Shop staff carry a tagging gun in an apron pocket. Its needle has to be covered between jobs, and the cover must stay with the gun when it is off.

Datum: nose face, needle axis; x to the rear, y up, z = 0 on the gun's middle plane.

- Needle: 2.0 mm diameter, standing 20 mm forward of the nose, open along its +z side by a slot 70° wide, with a sharp bevelled point at its -z side that must not catch on the way in
- It pulls off by hand, but must not fall off in the pocket
- Anchor: an opening 1.9 x 3.7 mm through the 2 mm butt wall, at x 99.2, y -118.3, turned 24°; the gun is open inside while the cover is fitted
- Trigger: 12 mm wide, its toe near x 36 to 41, y -119; nothing may obstruct it
- Whole gun: within 170 mm long and high, 25 mm thick
- 100,000 a year; lowest cost

Cap, strap and anchor are one LDPE moulding: soft enough to grip, flexible enough for a strap, and a single part to pay for.

The cap is 28.4 mm long and tapers from 6.2 x 6 mm to 3.6 x 3 mm. Its bore is 3.2 mm at the mouth and 2.6 mm at its end, so the point runs in free of the wall. It ends 0.7 mm beyond the point, with nearly 8 mm of solid plastic ahead. Four 0.4 mm ribs rise gradually from the mouth and centre the needle. From 11 mm in they stand 0.15 mm under its diameter and grip. I estimate 8 to 18 N to pull it off, to be tested.

The strap is 1.6 mm thick and 3.4 mm wide, thick enough to fill along its length. It runs down in front of the trigger and dips 8 mm sideways at the toe, which leaves 0.3 mm to the trigger's side. Its end passes through the butt wall to a 5 mm long knob that cannot pull back through.

CAD program (CadQuery, mm):

```python
"""Guard."""

import math
import cadquery as cq

HALF = 10
WALL = 2
ANCHOR = cq.Location((99.2, -118.3, 0), (0, 0, 1), 24)  # the tether's knob is trapped in the butt
NEEDLE_D = 2
NEEDLE_OUT = 20
CAP = [(-0.1, 6.2, 6), (-13, 5.8, 5.2), (-23, 4.8, 4), (-28.5, 3.6, 3)]
TETHER = [(-2.8, -2), (-2.2, -11), (4.7, -28.6), (17, -47), (24.5, -65), (27.8, -87), (29.3, -108), (34, -120), (48, -123.7), (62, -124.3), (79, -124.8), (90, -123), (100, -120)]
TETHER_T, TETHER_H = 1.6, 3.4
GUARD_BORE, GUARD_MOUTH, GUARD_GRIP, GUARD_RIB, GUARD_RIB_ANGLE = (3.2, 2.6), 11, 0.15, 0.4, 35
DIP = [(-50, 0), (4, 0, 10), (29, -8, 8), (45, -8, 20), (90, 0, 20), (130, 0)]


def heading(a, b):
    return math.degrees(math.atan2(b[1] - a[1], b[0] - a[0]))


def step(p, angle, distance):
    a = math.radians(angle)
    return p[0] + distance * math.cos(a), p[1] + distance * math.sin(a)


def dip_arcs(offset):
    """Start, middle and end of each bend of the dip line, moved sideways by offset."""
    arcs = []
    for a, b, c in zip(DIP, DIP[1:], DIP[2:]):
        h0, h1 = heading(a, b), heading(b, c)
        lean = math.radians(h1 - h0) / 2
        reach = b[2] * math.tan(abs(lean))
        sag = math.copysign(b[2] * (1 / math.cos(lean) - 1), lean)
        start = step(step(b, h0, -reach), h0 + 90, offset)
        middle = step(b, (h0 + h1) / 2 + 90, sag + offset)
        end = step(step(b, h1, reach), h1 + 90, offset)
        arcs.append((start, middle, end))
    return arcs


def dip_band():
    """The tether seen from above, extruded through its whole height."""
    h = TETHER_H / 2
    band = cq.Workplane("XZ").moveTo(DIP[0][0], DIP[0][1] + h)
    for start, middle, end in dip_arcs(h):
        band = band.lineTo(*start).threePointArc(middle, end)
    band = band.lineTo(DIP[-1][0], DIP[-1][1] + h).lineTo(DIP[-1][0], DIP[-1][1] - h)
    for start, middle, end in reversed(dip_arcs(-h)):
        band = band.lineTo(*end).threePointArc(middle, start)
    return band.lineTo(DIP[0][0], DIP[0][1] - h).close().extrude(150, both=True)


def tether_side(offset, steps=120):
    """Points along the tether's centre line, moved sideways by offset."""
    path = cq.Workplane("XY").spline(TETHER).val()
    points = []
    for i in range(steps + 1):
        p, t = path.positionAt(i / steps), path.tangentAt(i / steps)
        points.append((p.x - offset * t.y, p.y + offset * t.x))
    return points


def guard_bore(end=1):
    """It clears the point; four ribs rise from its mouth, centre the needle and grip its shank."""
    mouth, bottom, seat, tip = GUARD_BORE[0] / 2, GUARD_BORE[1] / 2, (NEEDLE_D - GUARD_GRIP) / 2, -NEEDLE_OUT - 0.7
    bore = (
        cq.Workplane("XY")
        .polyline([(tip, 0), (end, 0), (end, mouth), (0, mouth), (tip, bottom)])
        .close()
        .revolve(360, (0, 0, 0), (1, 0, 0))
    )
    for side in (1, -1):
        rib = (
            cq.Workplane("XY", origin=(tip / 2 - 1, 0, 0))
            .box(-tip, 2 * GUARD_BORE[0], GUARD_RIB)
            .rotate((0, 0, 0), (1, 0, 0), side * GUARD_RIB_ANGLE)
        )
        bore = bore.cut(rib)
    grip = (
        cq.Workplane("XY")
        .polyline([(tip, 0), (-0.5, 0), (-0.5, mouth - 0.03), (-GUARD_MOUTH, seat), (tip, seat)])
        .close()
        .revolve(360, (0, 0, 0), (1, 0, 0))
    )
    return bore.union(grip)


def cap_section(x, w, h):
    """A rectangle with rounded corners, across the needle at x."""
    wire = cq.Workplane("YZ", origin=(x, 0, 0)).rect(w, h).val()
    return wire.fillet2D(0.8, wire.Vertices())


left, right = tether_side(TETHER_T / 2), tether_side(-TETHER_T / 2)
tether = (
    cq.Workplane("XY")
    .spline(left)
    .lineTo(*right[-1])
    .spline(right[-2::-1], includeCurrent=True)
    .close()
    .extrude(2 * HALF, both=True)
)
knob = cq.Workplane("XY", origin=(*TETHER[-1], 0)).circle(2.6 / 2).extrude(2 * HALF, both=True)
neck = (
    cq.Workplane(cq.Plane(ANCHOR))
    .center(0, (WALL + 1 - 2) / 2)
    .rect(TETHER_T, WALL + 1 + 2)
    .extrude(2 * HALF, both=True)
)
bar = (
    cq.Workplane(cq.Plane(ANCHOR))
    .center(0, WALL + 1.6)
    .slot2D(3 + 2, 2)
    .extrude(2 * HALF, both=True)
)
tether = tether.union(knob).union(neck).union(bar).intersect(dip_band())

cap = cq.Solid.makeLoft([cap_section(x, w, h) for x, w, h in CAP])
guard = (
    cq.Workplane(obj=cap)
    .faces("<X")
    .edges()
    .fillet(0.7)
    .union(tether)
    .cut(guard_bore())
)

result = guard
```
